In a drone's welded landing gear, a ring of level tubes braces the legs. At one corner a strut must join an upright leg to a leaning one.

- Datum: the node on the upright leg's axis; x runs along the strut, level, and z is up.
- The other node is at x = 290.6 mm.
- Both legs are aluminium tubes, 25 mm outside. The upright one has a 2 mm wall, the leaning one 2.5 mm.
- The leaning leg's axis has the direction (0.126, 0.318, 0.940).
- Load: about 260 N, push or pull, from a landing with 0.5 g sideways.
- The gear is welded in a jig, aged and then coated, and lives outdoors.
- 80 a year.

The load is light: 260 N on a 20 × 2 mm tube, 113 mm² of metal, is 2.3 MPa. So the joint decides the tube. At 20 mm it is narrower than the 25 mm legs, and leaves a shoulder for the weld on both sides. Its 2 mm wall is close to the legs' walls, so neither side burns through before the other melts. It is 6061, which welds well and gains strength when the finished gear is aged.

I saw it from stock and notch both ends to 25.2 mm, 0.2 mm over the legs. The first notch is square to the strut. The second follows the leaning leg, tilted both along the strut and across it, so the piece has a right and a wrong way up.

The welds close both ends. A 3 mm hole in the underside, 60 mm from the first node, lets the hot gas out while the last one is made.

CAD program (FreeCAD, mm):

```python
"""Right diagonal."""

from math import cos, radians, sin, tan
import FreeCAD as App
import Part
from FreeCAD import Vector

ARM_Z = 850  # middle of the arms over the floor
BODY_H = 160
PLATE_T = 5
DECK_Z = BODY_H / 2 + PLATE_T
SKID_X = 462
SKID_Z = 18
GEAR_WALL = 2
LEG_D = 25
LEG_LEAN = 20
LEG_PAD_T = 6
RING_Z = 313
BAR_D = 20
NOTCH_PLAY, GEAR_VENT = 0.2, 3
LEG_TOP = ARM_Z - DECK_Z - LEG_PAD_T
LEG_Y = round(SKID_X - (LEG_TOP - SKID_Z) * tan(radians(LEG_LEAN)))
NODE_X = SKID_X - (RING_Z - SKID_Z) * tan(radians(LEG_LEAN))


def tube(d, wall, length):
    outer = Part.makeCylinder(d / 2, length, Vector(0, 0, 0), Vector(1, 0, 0))
    inner = Part.makeCylinder(d / 2 - wall, length, Vector(0, 0, 0), Vector(1, 0, 0))
    return outer.cut(inner)


LEAN_AXIS = Vector(-sin(radians(LEG_LEAN)), 0, cos(radians(LEG_LEAN)))
DIAGONAL_RUN = Vector(NODE_X - SKID_X, SKID_X - LEG_Y, 0)


def diagonal_notch():
    along = Vector(DIAGONAL_RUN).normalize()
    return Vector(LEAN_AXIS.dot(along), LEAN_AXIS.dot(Vector(0, 0, 1).cross(along)), LEAN_AXIS.z)


VENT_X = 60

length = DIAGONAL_RUN.Length
notches = [(0, LEG_D, Vector(0, 0, -1)), (length, LEG_D, diagonal_notch())]

piece = tube(BAR_D, GEAR_WALL, length)
for x, mate, axis in notches:
    start = Vector(x, 0, 0) - axis * (2 * BAR_D)
    piece = piece.cut(Part.makeCylinder((mate + NOTCH_PLAY) / 2, 4 * BAR_D, start, axis))
piece = piece.cut(Part.makeCylinder(GEAR_VENT / 2, BAR_D, Vector(VENT_X, 0, 0), Vector(0, 0, -1)))

result = piece
Part.show(result)
```
